- Drives a plotter's turntable from a stepper, which must turn exactly twice for each turn of the table. The table's wheel has 160 teeth.
- Belt: 1 mm pitch, 2.5 mm wide. Its teeth are 0.45 mm wide at the root, 0.25 mm at the tip and 0.35 mm high, and its land runs 0.15 mm inside the pitch line.
- Datum: the motor shaft's axis. The shaft is 5 mm in diameter, with a flat that leaves 4.5 mm.
- Separate flanges, 30 mm across, lie against both faces and keep the belt on.
- Torque: 0.34 N m at most. Speed: 20 rpm.
- Visitors look at the drive from close by.
- Dry room; one a year.

Half of 160 gives 80 teeth. At 1 mm pitch the pitch radius is 80 / 2π = 12.73 mm, and less the belt's 0.15 mm the pulley is 25.2 mm across. For a single piece, laser-cutting a flat profile beats any toothed tooling. Clear 3 mm acrylic gives clean small teeth and leaves the drive visible. It also gives the 2.5 mm belt 0.5 mm of room between the flanges.

The grooves are 0.5 mm at the mouth, 0.3 mm at the floor and 0.4 mm deep, each 0.05 mm more than the belt's tooth. About half the teeth are in mesh, so even 0.34 N m, or 27 N in the belt, is under 1 N a tooth.

The bore is D-shaped, 5.2 mm, with 0.1 mm round the shaft for cement. Spread over the bore, the bond sees about 3 MPa at full torque, and the flat stops the pulley turning if it lets go.

CAD program (FreeCAD, mm):

```python
"""Small pulley."""

import math
import FreeCAD as App
import Part
from FreeCAD import Vector

ACRYLIC = 3
FIT = 0.2  # of a glued tab or shaft in acrylic or plywood
SHAFT_D = 5  # NEMA 17
SHAFT_FLAT = 4.5
BELT_PITCH = 1
BELT_LAND = 0.15  # inside the pitch line
GROOVE = (0.5, 0.3, 0.4)  # mouth, floor, depth
SMALL_TEETH = 80


def plate(outline, thickness):
    return outline.extrude(Vector(0, 0, thickness))


def shaft_hole():
    r = (SHAFT_D + FIT) / 2
    y = SHAFT_FLAT - SHAFT_D / 2 + FIT / 2
    x = math.sqrt(r**2 - y**2)
    left, right = Vector(-x, y, 0), Vector(x, y, 0)
    arc = Part.Arc(left, Vector(0, -r, 0), right).toShape()
    flat = Part.LineSegment(right, left).toShape()
    return Part.Face(Part.Wire([arc, flat]))


teeth = SMALL_TEETH
hole = plate(shaft_hole(), ACRYLIC)

radius = teeth * BELT_PITCH / math.tau - BELT_LAND
mouth, floor, depth = GROOVE
outline = Part.makePolygon([
    Vector(radius - depth, -floor / 2, 0),
    Vector(radius, -mouth / 2, 0),
    Vector(radius, mouth / 2, 0),
    Vector(radius - depth, floor / 2, 0),
    Vector(radius - depth, -floor / 2, 0),
])
groove = plate(Part.Face(outline), ACRYLIC)
grooves = [groove.rotated(Vector(0, 0, 0), Vector(0, 0, 1), 360 * i / teeth) for i in range(teeth)]

result = Part.makeCylinder(radius, ACRYLIC).cut(grooves + [hole])
Part.show(result)
```
